On an orchard sprayer a round air duct stands on a flat 3 mm plate, and the joint needs a foot. The duct is 606 mm inside and 610 mm outside, with a 2 mm wall, and projects 199 mm from the plate. The plate's hole is 606 mm, on the same centre, and must stay unobstructed. The plate's straight lower edge lies 332 mm below that centre.

Around it, spray fittings stand on the plate on a 350 mm radius; their hexagons reach in to a radius of 340 mm. The duct carries a light guard at its free end, and people will lean on that end with perhaps 500 N. It is wet with spray all season. One per machine, 150 a year.

A 2 mm duct edge on a 3 mm plate gives a thin joint, and 500 N at 199 mm puts 100 N·m on it. Flanging the duct itself would spread the load, but needs tooling for 150 pieces a year. A flat ring, laser-cut from S235, does it with none.

The hole is 610.2 mm, so the ring slips over the duct with 0.1 mm all round and leaves the air passage alone. The outside is 660 mm, which gives a foot 24.9 mm wide and stops 10 mm short of the nearest fitting.

At 3 mm thick it doubles the plate right round the duct, and can be welded both to the duct and along its outer edge. At the bottom only 2 mm of plate is left outside the ring, too little for a 3 mm fillet, so the outer weld leaves out the lowest 60 mm. Seam sealer closes that gap, and the seam inside the duct, before painting. It is painted with the housing.

CAD program (CadQuery, mm):

```python
"""Duct ring."""

import cadquery as cq

DUCT_BORE = 606
DUCT_T = 2
RIM_D = 660
RIM_RING_T = 3


def sleeve(d, bore, length):
    """Ring or round tube along z from 0."""
    return cq.Workplane("XY").circle(d / 2).circle(bore / 2).extrude(length)


def make_duct_ring():
    return sleeve(RIM_D, DUCT_BORE + 2 * DUCT_T + 0.2, RIM_RING_T)


result = make_duct_ring()
```
